- Holds and frames the lens of a toy drone's fixed camera; 60,000 a year.
- Datum: front face of the body's wall, on the lens axis, forward positive.
- Wall: about 1 mm thick, with a 13.7 mm round hole.
- Lens: barrel 11.4 mm across and 4 mm long, its front edge at +1.0. The glass bulges to +2.3. The bezel sets this position and keeps the lens from coming out forward; glue in the bore keeps it from sliding back.
- Camera housing behind the wall begins at -4.
- Nose plate in front: a 17.4 mm recess from 0 to +0.9, then a 15.6 mm hole up to its face at +2.3. It should trap the bezel.
- The view is wide: nothing may stand ahead of the glass.

Everything it touches is round, so this is a plain ring, moulded in ABS and parted at the back of its flange.

A 13.6 mm tube enters the wall's hole with 0.1 mm to spare. A flange 17.2 mm across and 0.9 mm thick fills the nose plate's recess and is trapped there. Inside, an 11.48 mm bore takes the barrel, and a lip of 10.8 mm stops the lens at +1.0, covering 0.3 mm of its edge.

From the lip the front flares out 1.4 mm over 0.6 mm of depth, about 67° from the axis. It ends at +2.2, behind the crown of the glass but 1.2 mm ahead of the glass's edge, so the flare has to clear the view as well. Its cone meets the axis at -0.7, 3 mm behind the crown: a view of up to about 134° that opens from there or farther forward misses the ring. The lens's angle, and the point that its view opens from, are still to be checked against this. The bulge of the glass stands 0.1 mm proud of the ring and level with the nose plate, and can be scratched on a flat surface; a ring deep enough to guard it would stand out past the nose plate.

The model, in FreeCAD:

```python
"""Bezel."""

import FreeCAD as App
import Part
from FreeCAD import Vector

LENS_D = 11.4
LENS_PROUD = 1
BEZEL_D = 15.4
BEZEL_TUBE = 13.6

points = [(LENS_D / 2 + 0.2, -2.1), (BEZEL_TUBE / 2 - 0.3, -2.1), (BEZEL_TUBE / 2, -1.7), (BEZEL_TUBE / 2, 0), (8.6, 0), (8.6, 0.9), (BEZEL_D / 2, 0.9),
          (BEZEL_D / 2, 2.2), (6.8, 2.2), (LENS_D / 2 - 0.3, LENS_PROUD + 0.6), (LENS_D / 2 - 0.3, LENS_PROUD), (LENS_D / 2 + 0.04, LENS_PROUD), (LENS_D / 2 + 0.04, -1.8)]
profile = Part.Face(Part.makePolygon([Vector(x, 0, z) for x, z in points + points[:1]]))
bezel = profile.revolve(Vector(0, 0, 0), Vector(0, 0, 1), 360)

result = bezel
Part.show(result)
```
